Each coil spring of a car's rear suspension stands just ahead of the axle tube and needs a seat there.

- Tube: 76.1 mm across, weldable steel. The seat leans 6° down towards the front; the positions below are from the tube's axis, in that leaning frame.
- The spring's centre is 55 mm ahead, and its seat 42.3 mm up.
- A 1/2 inch bolt through the centre holds the spring's cup, which needs a flat at least 70 mm across.
- Load: 6 kN, straight down the spring.
- The lower arm's bracket comes within 62 mm of the spring's centre on the outboard side.
- It is open to stones, water and salt, and is painted with the axle.
- Two an axle, 3,000 a year.

The load hangs out ahead of the tube, so a flat plate alone would bend. I fold the sides of a 5 mm S355 plate down into two cheeks, which stiffen it and sit on the tube with saddles of 38.15 mm radius. Plate and press brake suit 3,000 a year without a special die.

The pad is 104 mm wide, with 79 mm flat between the folds. The top starts 8 mm ahead of the tube's axis, where its underside just meets the tube, so this edge is welded as well as the saddles. I estimate 150 MPa at 6 kN with both welds, still to be tested.

The cheeks taper towards the front, where the lever is short. The front edge is an arc that reaches 105 mm. A 13 mm hole takes the bolt. The pad is the same for left and right.

The model, in FreeCAD:

```python
"""Spring pad."""

import math

import FreeCAD as App
import Part
from FreeCAD import Vector

TUBE_D = 76.1  # the stock size next to 3 inch
TUBE_R = TUBE_D / 2
PLATE_T = 5
FOLD = 2.5 * PLATE_T
SADDLE_R = TUBE_R + 0.1
BRACKET_HOLE = 13  # for 1/2 inch bolts
PAD_W = 104
PAD_H = 42.3
PAD_REAR = 8
PAD_FRONT = 105
PAD_BEND, PAD_HOLE_Y = (26, 89), 55

# A plate folded to a U along y: the web on top, and a cheek at -x and at +x.
flat, top = PAD_W / 2 - FOLD, PAD_H - FOLD
web_z = PAD_H - PLATE_T
outline = [
    Vector(-flat, PAD_BEND[1], web_z),
    Vector(-flat, PAD_REAR, web_z),
    Vector(flat, PAD_REAR, web_z),
    Vector(flat, PAD_BEND[1], web_z),
]
front = Part.Arc(outline[-1], Vector(0, PAD_FRONT, web_z), outline[0]).toShape()
web = Part.Face(Part.Wire(Part.makePolygon(outline).Edges + [front]))
web = web.extrude(Vector(0, 0, PLATE_T))
web = web.cut(Part.makeCylinder(BRACKET_HOLE / 2, 3 * PLATE_T, Vector(0, PAD_HOLE_Y, web_z - PLATE_T)))

saddle = Part.makeCylinder(SADDLE_R, PAD_W, Vector(0, 0, 0), Vector(1, 0, 0))
cheek_x = PAD_W / 2 - PLATE_T
cheek = Part.Face(Part.makePolygon([
    Vector(cheek_x, PAD_BEND[0], top),
    Vector(cheek_x, PAD_BEND[0], 0),
    Vector(cheek_x, TUBE_R + 5, 0),
    Vector(cheek_x, PAD_BEND[1], top - 2),
    Vector(cheek_x, PAD_BEND[1], top),
    Vector(cheek_x, PAD_BEND[0], top),
]))
cheek = cheek.extrude(Vector(PLATE_T, 0, 0)).cut(saddle)

inner = FOLD - PLATE_T
diagonal = math.sqrt(0.5)
bend_y = PAD_BEND[0]
outer_top = Vector(flat, bend_y, top + FOLD)
outer_side = Vector(flat + FOLD, bend_y, top)
inner_side = Vector(flat + inner, bend_y, top)
inner_top = Vector(flat, bend_y, top + inner)
outer_mid = Vector(flat + FOLD * diagonal, bend_y, top + FOLD * diagonal)
inner_mid = Vector(flat + inner * diagonal, bend_y, top + inner * diagonal)
bend = Part.Face(Part.Wire([
    Part.Arc(outer_top, outer_mid, outer_side).toShape(),
    Part.LineSegment(outer_side, inner_side).toShape(),
    Part.Arc(inner_side, inner_mid, inner_top).toShape(),
    Part.LineSegment(inner_top, outer_top).toShape(),
]))
bend = bend.extrude(Vector(0, PAD_BEND[1] - PAD_BEND[0], 0))

side = cheek.fuse(bend)
result = web.fuse(side).fuse(side.mirror(Vector(0, 0, 0), Vector(1, 0, 0))).removeSplitter()
Part.show(result)
```
